Halfway along a 1 m wide towed collector, three cross tubes need tying together, because two baskets hang and lean there. From the centre of the 25.4 mm wheel shaft, a 22.2 mm tube lies 183.7 mm ahead and 65.2 mm up, and another 250.8 mm ahead and 89.0 mm down. The full baskets pull the upper tube down with 65 N and forward with about 80 N, and their heels push the lower tube back with about 80 N; the heels pass close in front of that tube, from 11 mm ahead of its centre. Springs 33 mm across press on both sides round the wheel shaft with up to 56 N each, the part is threaded along the tubes at assembly, and 2,000 a year work in the wet.

All the basket loads lie in one plane, so a flat plate does the job. I laser cut it from 3 mm 5052-H32 aluminium and powder coat it against the wet. At 2,000 a year this needs no tool. Bearing pressure is low: 65 N down and 80 N forward make 103 N at the upper tube, and on 22.2 × 3 mm that is 1.5 MPa.

The holes are cut 0.5 mm over the tubes, to 25.9 mm for the wheel shaft and 22.7 mm for the other two tubes. A powder coat of 0.06 to 0.1 mm takes 0.12 to 0.2 mm off each hole, and with the 0.3 to 0.38 mm left the plate threads along the tubes without much slack. Holes cut only 0.3 mm over would keep 0.1 to 0.18 mm, which can jam on the errors of tube and cut. The lower eye is cut open in front, 7 mm ahead of the tube's centre, which leaves the heels free to pass. Its mouth is about 17.9 mm high, so the 22.2 mm tube can't escape, and the closed rear takes the heels' push. Round the wheel shaft the plate stays wide enough to seat the springs. A three-cornered window lightens the middle and leaves a limb between each pair of tubes.

The part in FreeCAD (millimetres):

```python
"""Stay. Its lower eye is open at the front, where the baskets' heels pass."""

import math

import FreeCAD as App
import Part
from FreeCAD import Vector

FINGER_SHAFT = (-191, 39)
LOWER_TUBE = (-236, -123)  # the tube that the baskets' heels lean on
SHAFT_D = 25.4
TUBE_D = 22.2
TILT = 8
THROAT = -200


def tilted(point):
    """A point turned by -TILT about the origin."""
    x, y = point
    c, s = math.cos(math.radians(TILT)), math.sin(math.radians(TILT))
    return (x * c + y * s, y * c - x * s)


HANG = tilted(FINGER_SHAFT)
LEAN = tilted(LOWER_TUBE)
STAY_T, STAY_PLAY = 3, 0.5  # the powder coat takes up to 0.2 of the play
STAY_OUTLINE = [(LEAN[0] - 7, LEAN[1] - 21, 3), (68, 2, 21), (THROAT - 1, 89, 17), (THROAT + 4, -48, 40), (LEAN[0] - 7, LEAN[1] + 14, 2)]  # x, y, radius
STAY_WINDOW = [(-174, -59, 10), (-12, -1, 10), (-178, 49, 10)]


def rounded(corners):
    """A plate through corners (x, y, radius), STAY_T thick."""
    points = [Vector(x, y, 0) for x, y, _ in corners]
    plate = Part.Face(Part.makePolygon(points + points[:1])).extrude(Vector(0, 0, STAY_T))
    for x, y, radius in corners:
        upright = [e for e in plate.Edges if all(math.hypot(v.X - x, v.Y - y) < 1e-4 for v in e.Vertexes)]
        plate = plate.makeFillet(radius, upright)
    return plate


stay = rounded(STAY_OUTLINE).cut(rounded(STAY_WINDOW))
for (x, y), d in (((0, 0), SHAFT_D), (HANG, TUBE_D), (LEAN, TUBE_D)):
    stay = stay.cut(Part.makeCylinder((d + STAY_PLAY) / 2, STAY_T, Vector(x, y, 0)))

result = stay
Part.show(result)
```
